The right front wheel of a pushed inspection cart needs a guard that keeps shoes and clothing off the tyre and brake. Measure from the wheel's axis and inward from the tyre's outer face.

The tyre is 160 across and 21 wide. The guard sits on the top edge of a 12 thick bracket, 104 above the axis; the edge is 44 long and its middle is 54 inward. It has two M4 threads, 12 ahead of and behind the axis. In front, the brake's parts stay within 100 of the axis. Behind, a cable adjuster 10 across stands 38 behind the axis and 54 inward. It reaches 109 above the axis, and its cable goes on upward.

The guard may not stand out beyond the tyre's outer face. Someone may lean on its outer edge with half the cart's weight, 100 N. The floor is damp at times. 30 a year.

A flat of 40 on the bracket takes the two screws, and both ends curve down round the tyre through 45 degrees: 70 radius in front, 80 behind. The inner face stays at least 104 from the axis, so it clears both tyre and brake shoe.

The guard is 60 wide at the flat and in front. Behind, it is only 47 wide, because the adjuster and its cable rise there; its edge passes 2 mm outside them.

The outer edge overhangs the bracket by 48. With 100 N on it, and counting only the 40 flat, the stress is 100 x 48 / 27 mm³ = 180 MPa. That is under the yield of S235 at 2 mm thickness.

The blank is laser cut, both ends are rolled, and powder coating protects it. The corners are rounded, 5 in front and 14 behind.

CAD program (CadQuery, mm):

```python
"""Right guard. x points outward from the tyre's outer face, y forward from the wheel's axis, and z up from the bracket's top edge, 104 above the axis.
BEAM_END, HALF_WIDTH, BRACKET_X and GUARD_NOTCH are measured from the middle of the cart."""

import math

import cadquery as cq

BEAM_END = 405
HALF_WIDTH = 465
BRACKET_T = 12
BRACKET_X = BEAM_END + BRACKET_T / 2
GUARD_T, GUARD_FLAT, GUARD_NOTCH, GUARD_SCREW_Y = 2, 20, 418, 12
GUARD_REAR, GUARD_FRONT = (80, 45, 16), (70, 45, 6)  # radius, angle, straight end
GUARD_REAR_CORNER, GUARD_FRONT_CORNER = 14, 5
GUARD_HOLE_D, GUARD_HOLE = 4, (32, 15)  # in from the outer edge, ahead of the axle


def guard_end(way, radius, angle, straight, width, corner):
    """The rolled front (way 1) or rear of a guard, from the flat top to its rounded tip; the outer edge lies at x = 0."""

    def point(r, degrees, along=0):
        a = math.radians(degrees)
        return (
            way * (GUARD_FLAT + r * math.sin(a) + along * math.cos(a)),
            -radius + r * math.cos(a) - along * math.sin(a),
        )

    outer = radius + GUARD_T
    return (
        cq.Workplane("YZ")
        .moveTo(*point(outer, 0))
        .threePointArc(point(outer, angle / 2), point(outer, angle))
        .lineTo(*point(outer, angle, straight))
        .lineTo(*point(radius, angle, straight))
        .lineTo(*point(radius, angle))
        .threePointArc(point(radius, angle / 2), point(radius, 0))
        .close()
        .extrude(-width)
        .faces("<Z")
        .edges("not |X")
        .fillet(corner)
    )


width = HALF_WIDTH - BEAM_END
guard = (
    cq.Workplane("XY", origin=(-width, 0, 0))
    .box(width, 2 * GUARD_FLAT, GUARD_T, centered=(False, True, False))
    .faces(">Z")
    .workplane(origin=(0, 0, 0))
    .pushPoints([(BRACKET_X - HALF_WIDTH, y) for y in (-GUARD_SCREW_Y, GUARD_SCREW_Y)])
    .hole(4.5)
    .faces(">Z")
    .workplane(origin=(0, 0, 0))
    .pushPoints([(-GUARD_HOLE[0], GUARD_HOLE[1])])
    .hole(GUARD_HOLE_D)
    .union(guard_end(1, *GUARD_FRONT, width, GUARD_FRONT_CORNER))
    .union(guard_end(-1, *GUARD_REAR, HALF_WIDTH - GUARD_NOTCH, GUARD_REAR_CORNER))
)

result = guard
```
